- Takes one pole of a drone's battery lead and spreads its current into the copper planes of a circuit board.
- Current: 110 A continuous, 460 A for 10 s.
- Datum: the board's top face, midway between two 3.2 mm locating holes at x = ±25 mm. The board is 2 mm thick and ends at x = −32; the top is free to x = +40.
- Lead: 25 mm² ring terminal for M8, palm 14 mm wide and 2 mm thick, arriving from −x. An M8 × 12 screw holds it, with 3 mm of washers.
- The other pole has its own piece, parallel, with its centre line 28 mm away.
- The terminal may be undone and retightened, which must not strain the board's joint.
- Vibration and damp air. Yearly need: 2,000.

Current and the M8 thread settle the section. The bar is copper, 16 × 8 mm. Beside the threaded hole 8 × 8 = 64 mm² remains, so 460 A is 7.2 A/mm². The screw goes 12 − 2 − 3 = 7 mm into the bar, and 8 mm of thickness keeps its tip 1 mm off the board.

A length of 60 mm gives a wide soldered face to pass current into the planes. The 16 mm width carries the 14 mm palm fully and leaves 12 mm of air to the other pole.

The screw's torque must not harm the solder. The soldered face is far stiffer than any pin, so it takes nearly all of the torque: each 10 N m shears its corners at 10,000 N mm × 31 mm / 308,000 mm⁴, about 1 MPa, where sound solder bears over 20 MPa for as long as a key is pulled. Two 3 mm spring pins go through the bar into the board, 50 mm apart. They locate the bar for soldering and are the reserve: should the solder give, each 10 N m of tightening puts 200 N on each pin.

It is stock flat bar, sawn, drilled and tapped in a jig, then tinned for the solder and against corrosion.

CAD program (FreeCAD, mm):

```python
"""Bus bar."""

import FreeCAD as App
import Part
from FreeCAD import Vector

BUS_BAR = (60, 16, 8)
LUG_X, LUG_M = -16, 8  # from the bar's middle; the thread for the lead's lug
BAR_PINS, BAR_PIN = (-25, 25), (3, 10)  # two spring pins locate a bar on its land, and take the lug's torque if the solder gives: places; diameter, length

length, width, height = BUS_BAR
bar = Part.makeBox(length, width, height, Vector(-length / 2, -width / 2, 0))
for x, d in ((LUG_X, LUG_M), *((x, BAR_PIN[0]) for x in BAR_PINS)):
    bar = bar.cut(Part.makeCylinder(d / 2, height, Vector(x, 0, 0)))

result = bar
Part.show(result)
```
